- Body of a hand-set valve that admits room air to a pump's filter box when vacuum passes the set value.
- Datum: top of a 27.3 x 31.9 x 2 mm sealing ring on the box. Below it is a G 3/4 female thread, 2 to 10 mm down; a filter lies 16 mm down.
- Disc: 25.7 mm across, 18 mm high, its lowest 5 mm only 15 mm across. It closes downward, 18 mm above datum. Spring and weight press it with up to 6.9 N; it must then lift at 0.6 bar.
- Knob: M36 x 1.5 female thread, 14.5 mm long from its rim, then a 33.5 mm smooth bore, sealed by a 30 x 2 O-ring. Its rim must stop at 20 and 25 mm above datum. Its inner roof is 24 mm above the rim; an M3 stop screw sits 11.5 mm above the rim, tip 15 mm off axis.
- Flow: 10 m³/h of dusty room air, 5 to 40 °C.
- 400 a year.

Nearly every face is round about one axis, so the body is turned from aluminium 6061-T6 bar and then drilled.

**Air path.** The seat opening is 12 mm: 6.9 N / 113 mm² = 0.061 N/mm², or 0.61 bar. Air enters by one 8 mm side hole, whose top edge stays 4 mm below the knob's lowest rim. At 10 m³/h it moves at 2.8 L/s / 50 mm² = 56 m/s. Five 5 mm holes round the seat lead it down into the box. The sixth place is left out, because the side hole passes there. The holes start 1.75 mm outside the opening, which leaves a flat land for the disc.

**Knob.** The body's top, 44 mm up, stops the knob at the tight end. A groove from 29.5 to 38 mm catches the stop screw at the loose end. It leaves 1.5 mm of wall round the 26 mm guide bore. The O-ring groove starts at 40 mm, so the ring stays above the knob's thread.

**Box joint.** The 32 mm hexagon covers the sealing ring.

The model, in OpenSCAD:

```openscad
// Vacuum valve body. Room air comes in from the side under the disc, and goes down five holes into the box.

$fn = 96;
eps = 0.01;

G34 = 26.44;
VALVE_D = 36;
VALVE_AF = 32;
VALVE_HEX = 9;
VALVE_NECK = 31.5;
VALVE_THREAD = [15, 29.5];
VALVE_TAIL = 12;
VALVE_TOP = 44;
VALVE_SPIGOT = 33.2;
VALVE_BORE = 26;
SEAT_D = 12;
SEAT_Z = 18;
STOP_ROOT = 29;
STOP_TOP = 38;
// the O-ring clears the knob's thread; it is squeezed 13% and fitted with silicone grease
GROOVE_D = 30;
GROOVE_W = 2.65;
GROOVE_Z = 40;
RELIEF = [23.5, 3.15];
BYPASS_D = 5;
BYPASS_R = 10.25;
BYPASS_DEPTH = 15;
BYPASS_ANGLES = [60, 120, 180, 240, 300];
VENT_Z = 12;

// A hole down from z = 0 that ends in the drill's point.
module drilled(d, depth) {
    rotate_extrude()
        polygon([[0, eps], [0, -depth - 0.3 * d], [d / 2, -depth], [d / 2, eps]]);
}

// The body before drilling: G 3/4 tail, hexagon, thread, stop groove and O-ring groove for the knob, and the disc's guide.
module valve_body() {
    r = VALVE_D / 2;
    low = VALVE_THREAD[0];
    high = VALVE_THREAD[1];
    relief_d = RELIEF[0];
    relief_w = RELIEF[1];

    difference() {
        rotate_extrude()
            polygon([
                [0, -VALVE_TAIL], [G34 / 2 - 1.2, -VALVE_TAIL], [G34 / 2, 1.2 - VALVE_TAIL],
                [G34 / 2, -relief_w], [relief_d / 2, -relief_w], [relief_d / 2, 0],
                [r, 0], [r, VALVE_HEX], [VALVE_NECK / 2, VALVE_HEX], [VALVE_NECK / 2, low],
                [r, low], [r, high - 1], [r - 1, high],
                [STOP_ROOT / 2, high], [STOP_ROOT / 2, STOP_TOP], [VALVE_SPIGOT / 2, STOP_TOP],
                [VALVE_SPIGOT / 2, GROOVE_Z], [GROOVE_D / 2, GROOVE_Z],
                [GROOVE_D / 2, GROOVE_Z + GROOVE_W], [VALVE_SPIGOT / 2, GROOVE_Z + GROOVE_W],
                [VALVE_SPIGOT / 2, VALVE_TOP], [VALVE_BORE / 2, VALVE_TOP],
                [VALVE_BORE / 2, SEAT_Z], [0, SEAT_Z]
            ]);

        translate([0, 0, -eps])
            linear_extrude(VALVE_HEX + 2 * eps)
                difference() {
                    circle(VALVE_D);
                    rotate(30) circle(VALVE_AF / 2 / cos(30), $fn = 6);
                }
    }
}

module bypass_holes(angles, depth) {
    for (a = angles)
        rotate(a) translate([BYPASS_R, 0, SEAT_Z]) drilled(BYPASS_D, depth);
}

difference() {
    valve_body();
    translate([0, 0, SEAT_Z - 11]) cylinder(d = SEAT_D, h = 11 + eps);
    translate([0, 0, VENT_Z]) rotate([0, 90, 0]) cylinder(d = 8, h = VALVE_D);
    translate([0, 0, -VALVE_TAIL - eps]) cylinder(d = 20, h = VALVE_TAIL + 5 + eps);
    bypass_holes(BYPASS_ANGLES, BYPASS_DEPTH);
}
```
